The round end caps on a rental robot's two biggest joints are held by three screws, and we want these hidden from hirers but quick to reach in the depot. Design the cover, 4,000 a year.

It sits in a recess in the cap's end. Seen from above this is a circle drawn slightly square: 69 mm mean diameter, 4% more toward the four corners and 4% less between them. From the cap's end face the sides go almost straight down for 1.6 mm, then slope in to a flat floor 12 mm smaller, 4.2 mm down. The screw heads end 2.2 mm below that floor. A 7 mm pocket at the recess's edge lets a screwdriver in under the cover. It must end level with the cap, and survive wiping and repeated removal.

Clips would be hidden, and hirers' fingers or a hurried screwdriver would break them. I hold the disc with peelable tape on its flat floor instead, and the pocket at the edge gives the blade a start.

ABS, injection moulded, suits a small visible part in this number. The outside follows the recess with 0.4 mm of play all round, so dirt doesn't jam it. The slightly square outline also keeps it from turning on its tape.

A solid disc 4.0 mm thick would sink as it cooled. The outer side is therefore hollowed 2.4 mm deep, which leaves a floor of 1.6 mm. The recess is 4.2 mm deep, and the other 0.2 mm is for the tape, which must be that thick: the rim then ends level with the cap. A disc as high as the recess is deep would stand 0.2 mm above it. All sides slope outward toward the open face, so the part leaves a plain two-part mould without slides.

CAD program (FreeCAD, mm):

```python
"""Large cap disc."""

import math
import FreeCAD as App
import Part
from FreeCAD import Vector

DISC_DEPTH, DISC_WALL, DISC_SQUARE, DISC_SLOPE, DISC_GAP = 4.2, 1.6, 0.04, 6, 0.4
DISC_TAPE = 0.2  # between the disc and the floor of its recess

# The disc has its own z = 0 at its rim, in the cap's end face; its underside lies at -4.0, on the tape.
disc_d = 69
CORNERS = [45, 135, 225, 315]


def sin(degrees):
    return math.sin(math.radians(degrees))


def cos(degrees):
    return math.cos(math.radians(degrees))


def polar(r, angle, z=0):
    return Vector(r * cos(angle), r * sin(angle), z)


def bowed_square(d, squareness, z):
    """A circle drawn out toward four corners."""
    edges = []
    for c in CORNERS:
        points = [polar(d / 2 * (1 - squareness * cos(4 * a)), a, z) for a in range(c, c + 91, 15)]
        curve = Part.BSplineCurve()
        curve.interpolate(Points=points, InitialTangent=polar(1, c + 90), FinalTangent=polar(1, c + 180))
        edges.append(curve.toShape())
    return Part.Wire(edges)


def dish(d, top, grown=0):
    """The seat of a cap disc, whose rim lies at top."""
    steps = [(d + 0.2, 1), (d, -DISC_WALL), (d - 2 * DISC_SLOPE, -DISC_DEPTH)]
    return Part.makeLoft([bowed_square(size + 2 * grown, DISC_SQUARE, top + z) for size, z in steps], True, True)


def disc_hollow(disc_d):
    floor = DISC_TAPE + DISC_WALL - DISC_DEPTH
    steps = [(disc_d - 3.4, 0), (disc_d - 6.5, -0.9), (disc_d - 2 * DISC_SLOPE + 2, floor + 0.6), (disc_d - 2 * DISC_SLOPE - 5, floor)]
    return Part.makeLoft([bowed_square(d, DISC_SQUARE, z) for d, z in steps], True, True)


def disc_form(disc_d):
    form = dish(disc_d, DISC_TAPE, -DISC_GAP)  # raised by the tape, and cut off level with the cap
    return form.cut(Part.makeBox(2 * disc_d, 2 * disc_d, 10, Vector(-disc_d, -disc_d, 0)))


result = disc_form(disc_d).cut(disc_hollow(disc_d))
Part.show(result)
```
